An encoder rides on a motor's shaft on its own bearings. Its body must not turn with the shaft, yet it has to follow the shaft's small movements. This part links the body to the motor's cover. Datum: the encoder's front face and the axis.

- Encoder: three M3 threads on a 43 mm circle, at 90, 210 and 330 degrees.
- Cover: a flat face 12 mm in front, with two M3 threads 43 mm from the axis, at 0 and 180 degrees.
- A clamping head, 22 mm across, turns in the middle. Its screws are reached from the side at 58 and 148 degrees.
- As the motor warms, the shaft end shifts by about 0.12 mm along the axis.
- The body's angle needs a little adjustment at assembly.
- Room: 55 mm from the axis.
- Oil mist; 400 a year.

Holding one direction stiff and another soft calls for a thin, wide strip. Stainless spring steel 0.4 mm thick doesn't rust and springs back. It is cut by laser and bent four times, which needs no special tool.

A ring, 52 mm outside with a 30 mm hole, screws to the encoder and clears the turning head. Two legs, each 20 mm wide, drop 12 mm to the cover and end in feet. Against turning, each leg is loaded along its 20 mm width and hardly gives. Along the axis the thin strip bends and takes up the 0.12 mm. It also gives in the direction from foot to foot. Square to that it is stiff, so the shaft must run true.

The feet have slots 8 mm long round the axis, which let each M3 screw shift 2.5 mm either way. The legs leave the sides open for the hex key.

CAD program (build123d, mm):

```python
"""Flexure. A ring on the encoder, z = 0 at its face, with two legs that reach to the motor's cover."""

import math
from build123d import *

FLANGE_T, HOUSING_L, SHIELD_T, REAR_L, COVER_T = 11, 112.5, 10, 55.5, 7
SHIELD_Z = FLANGE_T + HOUSING_L
REAR_Z = SHIELD_Z + SHIELD_T
COVER_Z = REAR_Z + REAR_L
END_Z = COVER_Z + COVER_T
CLEAR = {2.5: 2.9, 3: 3.4, 4: 4.5, 5: 5.5}
POST_PCD = 43
CARRIER_Z = 208
FLEX_T, FLEX_R, FLEX_OD, FLEX_ID, FLEX_W, FLEX_CORNER_R = 0.4, 1.6, 52, 30, 20, 2
FLEX_LEG = 35.5
FLEX_HOLE = 43
FLEX_TIP = 48
FLEX_SLOT = 8
FLEX_H = CARRIER_Z - END_Z
DOWN = (Align.CENTER, Align.CENTER, Align.MAX)


def polar(r, angle):
    return r * math.cos(math.radians(angle)), r * math.sin(math.radians(angle))


def circle_of(pcd, count, start=0):
    return [polar(pcd / 2, start + k * 360 / count) for k in range(count)]


FLEX_SCREWS = circle_of(POST_PCD, 3, 90)

inner, outer = FLEX_R, FLEX_R + FLEX_T
with BuildPart() as flexure:
    with BuildSketch(Plane.XZ) as leg:
        Polygon((0, 0), (0, -FLEX_T), (FLEX_LEG - FLEX_T, -FLEX_T), (FLEX_LEG - FLEX_T, -FLEX_H), (FLEX_TIP, -FLEX_H), (FLEX_TIP, FLEX_T - FLEX_H), (FLEX_LEG, FLEX_T - FLEX_H), (FLEX_LEG, 0), align=None)
        for x, y, radius in ((FLEX_LEG, 0, outer), (FLEX_LEG - FLEX_T, -FLEX_T, inner), (FLEX_LEG - FLEX_T, -FLEX_H, outer), (FLEX_LEG, FLEX_T - FLEX_H, inner)):
            fillet(leg.vertices().sort_by_distance((x, y, 0))[0], radius)
    extrude(amount=FLEX_W / 2, both=True)
    fillet(flexure.edges().filter_by(Axis.Z).group_by(Axis.X)[-1], FLEX_CORNER_R)
    with BuildSketch(Plane.XY.offset(-FLEX_H)):
        with Locations((FLEX_HOLE, 0)):
            SlotOverall(FLEX_SLOT, CLEAR[3], rotation=90)
    extrude(amount=FLEX_T, mode=Mode.SUBTRACT)
    mirror(about=Plane.YZ)
    Cylinder(FLEX_OD / 2, FLEX_T, align=DOWN)
    Hole(FLEX_ID / 2, FLEX_T)
    with Locations(*FLEX_SCREWS):
        Hole(CLEAR[3] / 2, FLEX_T)

result = flexure.part
```
